An insulating bar of 113.7 × 33.7 mm, with corners rounded by 3 mm, holds up the deck of a boom-mounted robot. Its top needs an end piece that takes the bar in and is welded under a steel pad of 140 × 60 mm. Measured down from the pad, two M8 bolts cross the bar's narrow side at 35 mm, each 35 mm from the middle. The bar is also glued in. At worst the joint passes 460 N m of bending along the bar's wide side, or 3.8 kN up or down. No metal may reach further down than 90 mm, to keep the insulation long. Sixty a year, used outdoors.

A piece of standard box tube does this with two saw cuts, a drilling jig and some grinding inside, and the bar is milled to fit it. I take 120 × 40 × 3 mm in S355: its inside of 114 × 34 mm leaves 0.15 mm round the bar for the glue, and it welds to the pad all round.

That gap holds only on the drawing. Such tube may be 0.5 mm under size on its 40 mm side and 0.3 mm over in each wall, which leaves 32.9 mm for a bar of 33.7 mm, and its weld seam stands up inside. So I have the seam ground flush before the pad is welded on. Of the bar's designer I ask that, after that weld, the top 70 mm of each bar be milled to 0.3 mm less than its own socket measures at the tightest, which is 32.6 mm in such a tube, with corners rounded by 5 mm; where a socket is roomier, a gap-filling epoxy takes up the rest. The model below shows the tube at its nominal size, with the seam gone.

The tube is 70 mm long, which puts the bolts at half its depth and keeps 20 mm away from the limit. The holes are 9 mm and go through both walls.

Bending gives 460 N m / 22,500 mm³ = 20 MPa at the bolt holes. If the glue did nothing, 3.8 kN on two bolts in two 3 mm walls would press the holes with 3,800 / (4 × 8 × 3) = 40 MPa. The bending is harder on them: on bolts 70 mm apart it makes 460 / 0.07 = 6,570 N each, and 6,570 / (2 × 8 × 3) = 137 MPa, still well below the steel's yield of 355 MPa. Powder coating after welding keeps off the rust; the inside is masked, so that the glue has its gap and grips bare steel.

The part in build123d (millimetres):

```python
"""Subframe socket. z = 0 is its open lower end; the pad lies on its top, at z = 70."""

import math
from build123d import *

class Sizes:
    """A group of named sizes."""

    def __init__(self, **sizes):
        self.__dict__.update(sizes)


CLEAR = {2.5: 2.9, 3: 3.4, 4: 4.5, 5: 5.5, 6: 6.6, 8: 9, 10: 11}
SUBFRAME = Sizes(x=280, y=120, w=120, h=40, wall=3, pad=(140, 60, 10), screws=70, socket=70, play=0.3)  # here w, h and wall are the tube's, screws is the distance between the bolts, and socket is the length
DOWN = (Align.CENTER, Align.CENTER, Align.MAX)


def facing(point, way):
    """A place on a face; its z points out of the work."""
    return Location(Plane(origin=point, z_dir=way))


def drill(places, d, depth, above=0):
    with Locations([p * Pos(0, 0, above) for p in places]):
        Cylinder(d / 2, depth + above, align=DOWN, mode=Mode.SUBTRACT)


def box_tube(w, h, wall, r, length):
    with BuildPart() as part:
        with BuildSketch():
            RectangleRounded(w, h, r)
            RectangleRounded(w - 2 * wall, h - 2 * wall, r - wall, mode=Mode.SUBTRACT) if r > wall else Rectangle(w - 2 * wall, h - 2 * wall, mode=Mode.SUBTRACT)
        extrude(amount=length)
    return part.part


def socket_bolts(z, y=SUBFRAME.h / 2):
    return [facing((s * SUBFRAME.screws / 2, y, z), (0, math.copysign(1, y), 0)) for s in (1, -1)]


s = SUBFRAME
with BuildPart() as part:
    add(box_tube(s.w, s.h, s.wall, 2 * s.wall, s.socket))  # standard tube; its inner seam is ground flush before the pad is welded on
    drill(socket_bolts(s.socket / 2), CLEAR[8], s.h)

result = part.part
```
